We need the structural middle of a high-torque outdoor servo, 1,500 a year. Heights run from its underside, y from its centre toward the cable.
- Top and bottom cases, 65 x 30, clamp it from 29.6 to 3.3 by M2.5 screws on 23 x 58. Their skirts, 63.4 x 28.4 inside, end at 27.95 and 4.95 against 0.7 seal cords.
- Below: motor 24.4 x 24 (pilot 6.45, M2 holes 17 apart, y -16.15, face 27.8); angle sensor (pilot 5.44, M2 screws 18 apart, y 16.2, face 27.1).
- Above: bearing (8 bore, 6 wide, y 16.2, from 32.5, 958 N); 3 mm gear pins, tops at 47.1, carried there by bushes in the top case from 44.2 up: 24 long, y -1.3, 744 N at 37.5; 14 long, y -16.9.
- Wheels: 26.1 across, 29.9 to 31.3, on the first pin; hat-shaped, 12 inside, its shim resting at 37.75, on the second. Motor pinion: 4.8, top 31.8.
- Lead's rubber neck: 8.2 wide, top 10.6.

One piece has to hold motor, sensor, bearing and both pins in line, so I mill it from 6061-T6, with post, bridge and pin holes cut in one set-up.

The bearing's post is 7.99 across and bored 5.5 for the sensor: 958 N x 3 mm gives 74 MPa. The deck is 1.8 thick at the motor and 2.5 at the sensor. That is too thin for the long pin, so a rib under it takes the pin 6.5 deep and closes round it.

The short pin stands almost on the motor's axis. An 11 mm bridge carries it over the pinion, 0.5 inside the hat, and grips 4.65 of its length. Bridge and post foot are hollowed 0.25 clear of the big wheel.

Walls are 1.5. A spigot at each end, 2.2 high, fits the skirts with 0.12 play and leaves 0.55 for the cord, a squeeze of a fifth. The lead's notch is 7 wide, so it squeezes the rubber by a seventh.

CAD program (build123d, mm):

```python
"""Middle case. Motor bay and gear deck in one piece"""

import math
from dataclasses import dataclass
from build123d import *

BODY_L = 65
BODY_W = 30
CORNER_R = 2
OUTPUT_Y = 16.2
WALL, SKIRT = 1.5, 0.8
SPIGOT_PLAY = 0.12  # across the spigot: it brings the top case to the two gear pins, which set it like dowels
SPIGOT_H = 2.2
SPIGOT_EDGE = 0.3
JOINT_Z = 3.3
DECK_Z, MOTOR_Z, POT_Z = 29.6, 27.8, 27.1  # the deck's top, and its underside at the motor and at the sensor
CAVITY_R = 4.5
SCREW_X, SCREW_Y = 23, 58
SCREW_HOLE_D = 2.7
POST_WALL = 2.5
LEAD_IN, SMALL_EDGE = 0.3, 0.2
NOTCH_W, NOTCH_Z = 7, 9.9  # for the grommet


@dataclass(frozen=True)
class Teeth:
    """Involute teeth; backlash is what comes off each tooth's thickness, topped the blank's diameter where the teeth are stubbed."""

    count: int
    module: float
    shift: float
    backlash: float = 0.025
    angle: float = 20
    topped: float = 0

    @property
    def pitch_d(self):
        return self.module * self.count

    @property
    def tip_d(self):
        return self.topped or self.module * (self.count + 2 + 2 * self.shift)

    @property
    def root_d(self):
        return self.module * (self.count - 2.5 + 2 * self.shift)

    def half_angle(self, radius):
        """Half the angle that a tooth spans at this radius."""
        pressure = math.radians(self.angle)
        there = math.acos(min(1, self.pitch_d / 2 * math.cos(pressure) / radius))
        thickness = self.module * (math.pi / 2 + 2 * self.shift * math.tan(pressure)) - self.backlash
        return math.degrees(thickness / self.pitch_d + (math.tan(pressure) - pressure) - (math.tan(there) - there))


MOTOR_PINION, FIRST_WHEEL = Teeth(13, 0.3, 0.45, 0.03), Teeth(86, 0.3, -0.45, 0.05)
FIRST_PINION, SECOND_WHEEL = Teeth(14, 0.4, 0.4), Teeth(64, 0.4, -0.4, 0.07)
THIRD_PINION, OUTPUT_WHEEL = Teeth(12, 0.7, 0.4), Teeth(38, 0.7, -0.4)
MIDDLE_Y = OUTPUT_Y - (THIRD_PINION.pitch_d + OUTPUT_WHEEL.pitch_d) / 2
OUTER_Y = MIDDLE_Y - (FIRST_PINION.pitch_d + SECOND_WHEEL.pitch_d) / 2
MOTOR_Y = MIDDLE_Y - (MOTOR_PINION.pitch_d + FIRST_WHEEL.pitch_d) / 2
MIDDLE_PIN_L = 24
OUTER_PIN_L = 14
PIN_TOP_Z = 47.1
PIN_HOLE_D, PIN_PILOT_D, PAST_REAMER = 2.98, 2.8, 0.5
PIN_ROOM = 0.6  # reamed on under each pin, for the longest that the standard allows
SHIM_T = 0.3
THRUST_PLAY = 0.25  # end float on each pin; the toleranced lengths add up to 0.15 either way
BUSH_L = 3
BUSH_SEAT_Z = 47.2
BRIDGE_D = 11  # carries the outer pin over the motor pinion
RIB_Y, RIB_Z = (MIDDLE_Y - 2.4, MIDDLE_Y + 2.85), 21.1  # rib under the deck, which closes round the whole of the middle pin's seat
PINION_ROOM_D, PINION_ROOM_H = 6.3, 2.7
TIP_ROOM = 0.25  # between a wheel's tips and the case
SECOND_TOP_Z = BUSH_SEAT_Z - BUSH_L - THRUST_PLAY
SECOND_L = 5.9
HAT_ROOF_Z = SECOND_TOP_Z - SECOND_L
BRIDGE_Z = HAT_ROOF_Z - SHIM_T
OUTPUT_Z = 32.5
POST_FOOT_D, POST_D, POST_BORE_D, POST_L = 10, 7.99, 5.5, 5.6
MOTOR_PILOT_D = 6.47
MOTOR_HOLES = 17
SMALL_SCREW_D = 2
SMALL_HOLE_D = 2.2
POT_HOLES = 18


def body_outline(inset=0.0, length=BODY_L):
    """The case seen from above, or a skirt or spigot that lies so far inside it."""
    with BuildSketch() as outline:
        RectangleRounded(BODY_W - 2 * inset, length - 2 * inset, CORNER_R)
    return outline.sketch


def cut_corners(width, length, post_wall):
    """A rectangle whose corners are cut off, post_wall short of the case screws."""
    x, y = width / 2, length / 2
    reach = round((SCREW_X + SCREW_Y) / 2 - post_wall * math.sqrt(2), 1)
    half = [(reach - y, -y), (x, x - reach), (x, reach - x), (reach - y, y)]
    return half + [(-u, -v) for u, v in half]


def octagon(corners, radius=CORNER_R):
    with BuildSketch() as outline:
        Polygon(*corners, align=None)
        fillet(outline.vertices(), radius)
    return outline.sketch


def cavity_outline():
    return octagon(cut_corners(BODY_W - 2 * WALL, BODY_L - 2 * WALL, POST_WALL), CAVITY_R)


def bay_outlines():
    """The motor's and the sensor's end of the cavity, on either side of the rib."""
    with BuildSketch() as outline:
        add(cavity_outline())
        with Locations((0, sum(RIB_Y) / 2)):
            Rectangle(BODY_W, RIB_Y[1] - RIB_Y[0], mode=Mode.SUBTRACT)
        fillet(outline.vertices().filter_by_position(Axis.Y, RIB_Y[0] - 0.01, RIB_Y[1] + 0.01), CAVITY_R)
    return outline.faces().sort_by(Axis.Y)


def clear_of_first_wheel(y, diameter):
    """A round pillar on the deck, hollowed where the first wheel passes."""
    with BuildSketch() as outline:
        with Locations((0, y)):
            Circle(diameter / 2)
        with Locations((0, MIDDLE_Y)):
            Circle(FIRST_WHEEL.tip_d / 2 + TIP_ROOM, mode=Mode.SUBTRACT)
    return outline.sketch


def bridge_outline():
    return clear_of_first_wheel(OUTER_Y, BRIDGE_D)


def post_foot_outline():
    return clear_of_first_wheel(OUTPUT_Y, POST_FOOT_D)


def screw_places():
    return [(x * SCREW_X / 2, y * SCREW_Y / 2) for x, y in ((-1, -1), (1, -1), (1, 1), (-1, 1))]


def pin_holes():
    """For the middle and the outer pin: y, and the heights of the hole's mouth, of its reamed end and of its drilled end."""
    middle_z, outer_z = PIN_TOP_Z - MIDDLE_PIN_L - PIN_ROOM, PIN_TOP_Z - OUTER_PIN_L - PIN_ROOM
    return [(MIDDLE_Y, DECK_Z, middle_z, middle_z - PAST_REAMER), (OUTER_Y, BRIDGE_Z, outer_z, DECK_Z + PINION_ROOM_H - PAST_REAMER)]


def motor_screw_places():
    return [(side * MOTOR_HOLES / 2, MOTOR_Y) for side in (-1, 1)]


def pot_screw_places():
    return [(side * POT_HOLES / 2, OUTPUT_Y) for side in (-1, 1)]


UP = (Align.CENTER, Align.CENTER, Align.MIN)
DOWN = (Align.CENTER, Align.CENTER, Align.MAX)


def at_height(z):
    return Plane.XY.offset(z)


def circles_at(part, z, diameter):
    """The round edges of that diameter at height z."""
    level = part.edges().filter_by(GeomType.CIRCLE).filter_by_position(Axis.Z, z - 0.001, z + 0.001)
    return level.filter_by(lambda edge: abs(edge.radius - diameter / 2) < 0.001)


def rim_at(part, z):
    """The outer edges of the largest flat face at height z."""
    level = part.faces().filter_by(Plane.XY).filter_by_position(Axis.Z, z - 0.001, z + 0.001)
    return level.sort_by(SortBy.AREA)[-1].outer_wire().edges()


post_top_z = OUTPUT_Z + POST_L
with BuildPart() as case:
    # Shell, with a spigot at each end
    with BuildSketch(at_height(JOINT_Z)):
        add(body_outline(SKIRT + SPIGOT_PLAY / 2))
    extrude(amount=DECK_Z - JOINT_Z)
    chamfer(rim_at(case, DECK_Z) + rim_at(case, JOINT_Z), SPIGOT_EDGE)
    with BuildSketch(at_height(JOINT_Z + SPIGOT_H)):
        add(body_outline())
    extrude(amount=DECK_Z - JOINT_Z - 2 * SPIGOT_H)
    with BuildSketch(at_height(JOINT_Z)):
        add(cavity_outline())
    extrude(amount=RIB_Z - JOINT_Z, mode=Mode.SUBTRACT)
    for bay, z in zip(bay_outlines(), (MOTOR_Z, POT_Z)):
        with BuildSketch(at_height(z)):
            add(bay)
        extrude(amount=RIB_Z - z, mode=Mode.SUBTRACT)
    with Locations((0, BODY_L / 2, JOINT_Z)):
        Box(NOTCH_W, 4 * WALL, NOTCH_Z - JOINT_Z, align=UP, mode=Mode.SUBTRACT)
    # Post for the output's lower bearing, bored for the sensor
    with BuildSketch(at_height(DECK_Z)):
        add(post_foot_outline())
    extrude(amount=OUTPUT_Z - DECK_Z)
    with Locations((0, OUTPUT_Y, OUTPUT_Z)):
        Cylinder(POST_D / 2, POST_L, align=UP)
    chamfer(rim_at(case, post_top_z), LEAD_IN)
    with Locations((0, OUTPUT_Y, POT_Z)):
        Cylinder(POST_BORE_D / 2, post_top_z - POT_Z, align=UP, mode=Mode.SUBTRACT)
    # Bridge over the motor's reamed pilot hole, which opens toward the first wheel
    with BuildSketch(at_height(DECK_Z)):
        add(bridge_outline())
    extrude(amount=BRIDGE_Z - DECK_Z)
    with Locations((0, MOTOR_Y, MOTOR_Z)):
        Cylinder(PINION_ROOM_D / 2, DECK_Z + PINION_ROOM_H - MOTOR_Z, align=UP, mode=Mode.SUBTRACT)
        Cylinder(MOTOR_PILOT_D / 2, DECK_Z + PINION_ROOM_H - PAST_REAMER - MOTOR_Z, align=UP, mode=Mode.SUBTRACT)
    # Pin and screw holes; the outer pin's is drilled on into the pinion's room
    for y, z, seat_z, drilled_z in pin_holes():
        with Locations((0, y, z)):
            Cylinder(PIN_HOLE_D / 2, z - seat_z, align=DOWN, mode=Mode.SUBTRACT)
            Cylinder(PIN_PILOT_D / 2, z - drilled_z, align=DOWN, mode=Mode.SUBTRACT)
    with BuildSketch(at_height(DECK_Z)):
        with Locations(*motor_screw_places()):
            Circle(SMALL_HOLE_D / 2)
        with Locations(*pot_screw_places()):
            Circle(SMALL_SCREW_D / 2)
        with Locations(*screw_places()):
            Circle(SCREW_HOLE_D / 2)
    extrude(amount=JOINT_Z - DECK_Z, mode=Mode.SUBTRACT)
    chamfer(circles_at(case, DECK_Z, PIN_HOLE_D) + circles_at(case, BRIDGE_Z, PIN_HOLE_D), SMALL_EDGE)

result = case.part
```
